Four flanged pivot pins on each palletizing robot need their depth set at assembly: two at the wrist and two at the spring balancer. At the wrist this sets the preload of tapered roller bearings.

Each pin's flange is 120 mm across and is drawn against a machined face by six M8 screws on a 100 mm circle, the first at 30°. Behind the flange the pin is 80 mm in diameter at the wrist and 70 mm at the balancer. The nominal space between flange and face is 0.5 mm, adjusted in steps of 0.05 mm.

A fitter must be able to change the setting with the screws out and the pin drawn back only a few millimetres, so that bearing and seal stay where they are. The joint is hosed down. One design should serve all four pins; we need 240 pieces a year for 30 robots.

A closed ring could only be changed by pulling the pin right out. The volume allows two pieces per flange, so each is half a ring that slides in from the side.

I cut the ring 1 mm beyond its centre line. The two halves then leave a 2 mm gap and cannot ride on each other. The inside diameter is 81 mm, which passes the 80 mm pin and also goes round the 70 mm one. The outside is 119 mm, just within the flange.

Each half has three 9 mm holes at 30°, 90° and 150°, so the M8 screws hold it in place and clamp it over its whole arc.

The nominal thickness is 0.5 mm, with other sheets for the 0.05 mm steps. Stainless steel 304 stays bare in the wet, so no coating alters the setting. Laser cutting makes every thickness from the same drawing.

The model, in CadQuery:

```python
"""Fork shim."""

import cadquery as cq

PIN_SHIM = 0.5
CLEARANCE = {3: 3.4, 4: 4.5, 6: 6.6, 8: 9, 10: 11, 12: 13.5, 16: 17.5, 20: 22, 24: 25}
FORK = dict(seal=(80, 110, 10), flange=120, screw=8, screw_r=50, screws=6)


def flat_ring(outside, inside, thickness, circle_r, count, start, hole):
    return (
        cq.Workplane("XY")
        .circle(outside / 2)
        .circle(inside / 2)
        .extrude(thickness)
        .polarArray(circle_r, start, 360, count)
        .circle(hole / 2)
        .cutThruAll()
    ) if False else (
        cq.Workplane("XY")
        .circle(outside / 2)
        .circle(inside / 2)
        .polarArray(circle_r, start, 360, count)
        .circle(hole / 2)
        .extrude(thickness)
    )


def pin_shim(pivot):
    """Half a ring: it slides out sideways when the pin is eased, and bearing and seal stay in place."""
    ring = flat_ring(
        pivot["flange"] - 1,
        pivot["seal"][0] + 1,
        PIN_SHIM,
        pivot["screw_r"],
        pivot["screws"],
        180 / pivot["screws"],
        CLEARANCE[pivot["screw"]],
    )
    half = (
        cq.Workplane("XY", origin=(0, 1, 0))
        .box(pivot["flange"], pivot["flange"], PIN_SHIM, centered=(True, False, False))
    )
    return ring.intersect(half)


result = pin_shim(FORK)
```
